A depth camera rides beside the tool of a medical robot arm and looks along the tool's axis; it needs a housing that also removes its 3 W of heat. Heights are from the last joint's face. The housing mounts on an aluminium flange, 70 mm across from 13 to 42 mm, with a flat 33.5 mm from the axis; a light ring ends below at 12.8 mm, and a tool plate begins above at 49 mm. The camera's two M2 screws are 54 mm apart, 72 mm from the axis; behind its mounting face is a body of 36 x 16 x 9 mm, and its lenses stand 9.3 mm in front of that face. A 1 mm pane and a 1.5 mm mask cover its front. A glued plastic cover closes the housing's back from 13 to 22.5 mm, and its lip goes 2 mm into the housing. Its cable leaves the flat at 24 mm. People may push the housing sideways with 100 N, 94 mm from the axis. Build 100 a year.

Heat and pushes both have to reach the flange, so housing and collar are one piece of 6061. It is milled from a block, first from the front and then from the back, since every pocket opens along the axis.

The collar is 75 mm across with a 70.2 mm bore, and ends 0.2 mm under the tool plate. It is bonded on, and its flat stops it turning. If the bond alone took the push, 9.4 N·m over about 6,400 mm² at 35 mm radius would be 0.04 MPa.

The camera lies on a 3 mm web that leads its heat to the skin. A 42 x 22 mm opening clears its body by 3 mm on each side and about 1.5 mm at the corners, and the M2 threads go through the web. A pocket 2.5 mm deep takes mask and pane flush with the face, so nothing catches a wipe. A 6 mm channel lets the cable in. The skin is anodised.

The model, in build123d:

```python
"""Camera pod. A collar that is bonded round the tool flange, and the camera's room beside it. The camera lies on a web, which takes its heat to the skin and the flange."""

import math
from collections import namedtuple
from build123d import *

def named(**sizes):
    """Sizes that belong together."""
    return namedtuple("Sizes", sizes)(**sizes)


PITCH = {2: 0.4, 2.5: 0.45, 3: 0.5, 4: 0.7, 5: 0.8, 6: 1, 8: 1.25}
HEAD = 75
LIGHT_TOP = 13
FLANGE = named(outside=70, bore=60, face=42)
FLANGE_FLAT = 33.5
CAMERA_WAY = named(d=6, z=24)
POD_FACE = 41.6
LATCH_TOP = 49
POD_TOP, POD_CROWN = 94, 100  # height over the axis, radius of the top
POD_HALF, POD_WIDEST, POD_FLANK = 46, 64, 60  # half width, its height, radius of a side
POD_CORNER = 28
POD_WAIST = 35
POD_EDGE, POD_BLEND = 1.5, 4  # round of its front edge, and from its face into the collar
POD_SEAM = 22.5  # between the pod and its cover
POD_BOND = 0.2  # play of the collar on the flange, and of the window in the pod
POD_ROOM = named(ledge=2, web=3, floor=17, width=42, height=22, corner=6.5)  # for the camera
WINDOW = named(frame=4.5, lower_radius=45.5, corner=9, thickness=1)
LENS_MASK = named(thickness=1.5, play=0.2)  # behind the window
CAMERA_SCREWS = named(x=27, y=72)
CAMERA_SEAT = 31
Holes = namedtuple("Holes", "kind d spots top bottom")  # drill, ream, counterbore, tap, blind tap or countersink; the tool enters at top


def corners(profile):
    """The outline of a half section given as (diameter, z) or (diameter, z, chamfer)."""
    outline = []
    for before, (d, z, *chamfer), after in zip([profile[-1], *profile], profile, [*profile[1:], profile[0]]):
        for other in (before, after) if chamfer else ():
            share = chamfer[0] / math.hypot((other[0] - d) / 2, other[1] - z)
            outline.append((d + (other[0] - d) * share, z + (other[1] - z) * share))
        outline += [] if chamfer else [(d, z)]
    return outline


def half_section(profile, plane=Plane.XY):
    """The face to revolve about the plane's normal."""
    return Face(Wire.make_polygon([plane.from_local_coords((d / 2, 0, z)) for d, z in corners(profile)]))


def annulus(bore, outside, bottom, top):
    return [(bore, bottom), (outside, bottom), (outside, top), (bore, top)]


def discs(d, spots, z):
    with BuildSketch(Plane.XY.offset(z)) as sketch:
        with Locations(*spots):
            Circle(d / 2)
    return sketch.sketch


def cut_holes(groups):
    for kind, d, spots, top, bottom in groups:
        way = math.copysign(1, bottom - top)
        if kind == "countersink":
            with Locations(*[Location((x, y, top), (90 - 90 * way, 0, 0)) for x, y in spots]):
                Cone(d / 2, 0, d / 2, align=(Align.CENTER, Align.CENTER, Align.MIN), mode=Mode.SUBTRACT)
            continue
        extrude(discs(d, spots, top), abs(bottom - top), (0, 0, way), mode=Mode.SUBTRACT)
        if kind == "blind tap":
            extrude(discs(d - PITCH[d], spots, bottom), 2 * PITCH[d], (0, 0, way), mode=Mode.SUBTRACT)


def pod_outline(inset=0):
    """The pod without the head: a crown and two flanks with round corners."""
    with BuildSketch() as sketch:
        with Locations((0, POD_TOP - POD_CROWN)):
            Circle(POD_CROWN - inset)
        for side in (-1, 1):
            with Locations((side * (POD_FLANK - POD_HALF), POD_WIDEST)):
                Circle(POD_FLANK - inset, mode=Mode.INTERSECT)
        fillet([v for v in sketch.vertices() if v.Y > POD_WIDEST + 5 and abs(v.X) > 10], POD_CORNER - inset)
    return sketch.sketch


def window_outline(inset=0):
    frame, lower, corner, _ = WINDOW
    with BuildSketch() as sketch:
        add(pod_outline(frame + inset))
        Circle(lower + inset, mode=Mode.SUBTRACT)
        fillet(sketch.vertices().sort_by(Axis.Y)[:2], corner - inset)
    return sketch.sketch


def head_outline(inset=0):
    """The pod and its waist, which runs out just inside the collar's skin."""
    with BuildSketch() as sketch:
        add(pod_outline(inset))
        Circle(HEAD / 2 - 0.5 - inset)
        fillet([v for v in sketch.vertices() if 5 < v.Y < HEAD / 2 and abs(v.X) > 10], POD_WAIST + inset)
    return sketch.sketch


def collar_bore():
    with BuildSketch() as sketch:
        Circle((FLANGE.outside + POD_BOND) / 2)
        with Locations((0, FLANGE_FLAT + POD_BOND / 2)):
            Rectangle(HEAD, 5, align=(Align.CENTER, Align.MIN), mode=Mode.SUBTRACT)
        fillet([v for v in sketch.vertices() if v.Y > FLANGE_FLAT], POD_ROOM.corner)
    return sketch.sketch


def camera_opening():
    with BuildSketch() as sketch:
        with Locations((0, CAMERA_SCREWS.y)):
            RectangleRounded(POD_ROOM.width, POD_ROOM.height, POD_ROOM.corner)
    return sketch.sketch


COLLAR_TOP = LATCH_TOP - 0.2
POD_WEB = CAMERA_SEAT - POD_ROOM.web
WINDOW_SEAT = POD_FACE - WINDOW.thickness - LENS_MASK.thickness
POD_RUN_OUT = HEAD / 2 + POD_BLEND + POD_EDGE + 2  # radius at which the round of the front edge ends


def camera_taps():
    return Holes("tap", 2, [(side * CAMERA_SCREWS.x, CAMERA_SCREWS.y) for side in (-1, 1)], CAMERA_SEAT, POD_WEB)


outline, room = head_outline(), window_outline(POD_ROOM.ledge)
with BuildPart(mode=Mode.PRIVATE) as blend:
    with BuildSketch(Plane.XZ) as section:
        Polygon((0, POD_SEAM), (POD_RUN_OUT, POD_SEAM), (POD_RUN_OUT, POD_FACE), (HEAD / 2, POD_FACE), (HEAD / 2, COLLAR_TOP), (0, COLLAR_TOP), align=None)
        fillet(section.vertices().sort_by_distance((HEAD / 2, POD_FACE))[0], POD_BLEND)
    revolve(axis=Axis.Z)
    extrude(outline, COLLAR_TOP, (0, 0, 1), mode=Mode.INTERSECT)
with BuildPart() as pod:
    extrude(Pos(0, 0, POD_SEAM) * outline, POD_FACE - POD_SEAM, (0, 0, 1))
    fillet(pod.edges().group_by(Axis.Z)[-1], POD_EDGE)
    add(blend.part)
    revolve(half_section(annulus(0, HEAD, LIGHT_TOP, COLLAR_TOP)), Axis.Z)
    extrude(collar_bore(), COLLAR_TOP, (0, 0, 1), mode=Mode.SUBTRACT)
    extrude(Pos(0, 0, POD_FACE) * window_outline(-POD_BOND), POD_FACE - WINDOW_SEAT, (0, 0, -1), mode=Mode.SUBTRACT)
    extrude(Pos(0, 0, CAMERA_SEAT) * room, POD_FACE - CAMERA_SEAT, (0, 0, 1), mode=Mode.SUBTRACT)
    extrude(room, POD_WEB, (0, 0, 1), mode=Mode.SUBTRACT)
    extrude(camera_opening(), CAMERA_SEAT, (0, 0, 1), mode=Mode.SUBTRACT)
    Box(CAMERA_WAY.d, CAMERA_SCREWS.y, POD_WEB, align=(Align.CENTER, Align.MIN, Align.MIN), mode=Mode.SUBTRACT)  # way for the coax
    cut_holes([camera_taps()])

result = pod.part
```
